The front of a mobile robot's cabinet carries two controls side by side: an emergency stop and the arm's push button. They are mounted on one removable plate, which this task covers.

From the middle of the panel's opening:
- The opening is 76 mm wide and 40 mm high.
- Four M3 nuts are set in the panel at 43 mm to each side and 25 mm up and down.
- The stop button has a 22 mm thread, a 33 mm head and a 28 mm ring nut behind. The push button has a 16 mm thread, a 20 mm head and a 20 mm ring nut.
- Both nuts must pass into the opening, and a hand hitting the stop must not catch the other button.
- A blow on the stop brings 150 N.

Indoor use, touched daily, 150 a year.

The plate spans the opening and carries both buttons itself, so it has to be stiff as well as hard-wearing. I use 1.5 mm brushed 304 stainless, laser-cut and tumbled.

Between the opening's upper and lower edges it spans 40 mm, so 150 N bends it with 1.5 N m. The weakest section runs through both holes, where 37 mm of metal is left over the opening: 1500 / (37.4 × 1.5² / 6) = 107 MPa, about half of yield.

The stop's 22.4 mm hole lies 15 mm to the left, and the push button's 16.2 mm hole 25 mm to the right. That leaves 13.5 mm between the heads, and both ring nuts clear the opening by at least 3 mm.

At 96 × 60 mm the plate covers the opening by 10 mm all round, with 3.4 mm holes over the four nuts.

Bare steel alone would lack the yellow background that ISO 13850 asks for behind an emergency stop. So I clamp a thin yellow disc, 45 mm across with a 22.4 mm hole, under the stop's collar. It shows 6 mm all round the red head and stays 7.5 mm clear of the push button's.

The model, in FreeCAD:

```python
"""Control plate."""

import FreeCAD as App
import Part
from FreeCAD import Vector

W, H, T = 96, 60, 1.5
STOP, BUTTON = -15, 25
SCREWS = (43, 25)
CLEAR = {2.5: 2.9, 3: 3.4, 4: 4.5, 5: 5.5, 6: 6.6, 8: 9, 10: 11}


def corners(x, y, centre=(0, 0)):
    return [(centre[0] + sx * x, centre[1] + sy * y) for sx in (1, -1) for sy in (1, -1)]


CONTROL_SCREWS = corners(*SCREWS)

plate = Part.makeBox(W, H, T, Vector(-W / 2, -H / 2, 0))
upright = [e for e in plate.Edges if e.BoundBox.ZLength > T / 2]
plate = plate.makeFillet(2, upright)

holes = [
    Part.makeCylinder(11.2, T + 2, Vector(STOP, 0, -1)),  # for the stop, which clamps a yellow disc of 45 under its collar
    Part.makeCylinder(8.1, T + 2, Vector(BUTTON, 0, -1)),
]
for x, y in CONTROL_SCREWS:
    holes.append(Part.makeCylinder(CLEAR[3] / 2, T + 2, Vector(x, y, -1)))

result = plate.cut(holes)
Part.show(result)
```
